- The part a finger presses on a mechanical code lock; five in a row, 250,000 a year.
- Heights are from the top of the frame under it, with the button at rest.
- Faceplate: underside at 6.7, outside at 8.7, with a round hole of 8.3 mm. The button should stand about 4 mm proud.
- Stem: a flat steel tang, 2.2 x 1 mm, rises from height 8.2 to 11.2 on the button's axis. The button must stay on it. The stem's own shoulder limits the way up.
- Return spring: 5.2 mm outside, standing on the frame round the stem, 8.2 mm long at rest and no shorter than 3.5.
- Stroke: 3.3 mm, with up to 15 N. A harder press must end on the frame, not in the mechanism.
- Below the faceplate there is a clear width of 10.8 mm.
- Touched daily, in dry rooms; black.

A cup does all three jobs: it covers the spring, grips the stem and lands on the frame. Its rim hangs 3.3 mm above the frame at rest, so the rim itself ends the stroke.

The spring seat lies 4.9 mm up inside, which leaves the spring 4.9 mm long at full press, clear of its limit. Above the seat, a slot of 2.12 x 1 mm takes the 2.2 mm tang as a press fit, with 1.5 mm of crown left over it.

The body is 7.9 mm across, 0.2 mm a side inside the faceplate's hole. At the rim a flange of 9 mm gives a wider landing. It is also larger than the hole, so a button that works loose cannot fall out.

Zinc die casting suits the press fit and the 1 mm wall. The bore opens from 5.6 to 5.9 mm as draft. Black enamel goes on after tumbling.

The model, in CadQuery:

```python
"""Button. A cup over the key spring, pressed on the stem's tang. Its origin is under the flange."""

import math

import cadquery as cq

DOOR_Z = 17.5
DOOR_T = 22
DOOR_GRIP = 0.2
TRIM_Z = DOOR_Z + DOOR_T - DOOR_GRIP
TRIM_T = 2.5
PLINTH_H = 4.2
FACE_Z = TRIM_Z + TRIM_T + PLINTH_H
BUTTON_D = 7.9
BUTTON_H = 6
BUTTON_DOME = 0.7
FLANGE_D, FLANGE_T, BUTTON_BORE, STROKE = 9, 0.8, 5.6, 3.3  # the flange lands on the frame
BUTTON_Z = TRIM_Z + STROKE
STEM_T = 1
TANG_W = 2.2
TANG_L = 3
KEY_SPRING = (0.4, 5.2, 6, 12.5, 8.2)

top, seat = FACE_Z + BUTTON_H - BUTTON_Z, KEY_SPRING[4] - STROKE
edge = BUTTON_D / 2 - 0.1, top - BUTTON_DOME
dome_r = (edge[0] ** 2 + BUTTON_DOME**2) / (2 * BUTTON_DOME)
dome_mid = edge[0] / 2, top - dome_r + math.sqrt(dome_r**2 - (edge[0] / 2) ** 2)

part = (
    cq.Workplane("XZ")
    .moveTo(0, top)
    .lineTo(0, seat)
    .lineTo(BUTTON_BORE / 2, seat)
    .lineTo(BUTTON_BORE / 2 + 0.15, 0)
    .lineTo(FLANGE_D / 2, 0)
    .lineTo(FLANGE_D / 2, FLANGE_T)
    .lineTo(BUTTON_D / 2, FLANGE_T)
    .lineTo(*edge)
    .threePointArc(dome_mid, (0, top))
    .close()
    .revolve(360, (0, 0, 0), (0, 1, 0))
    .edges(cq.selectors.NearestToPointSelector((0, 0, edge[1])))
    .fillet(0.4)
)
tang = cq.Workplane("XY", origin=(0, 0, seat)).box(
    TANG_W - 0.08, STEM_T, TANG_L, centered=(True, True, False)
)

result = part.cut(tang)
```
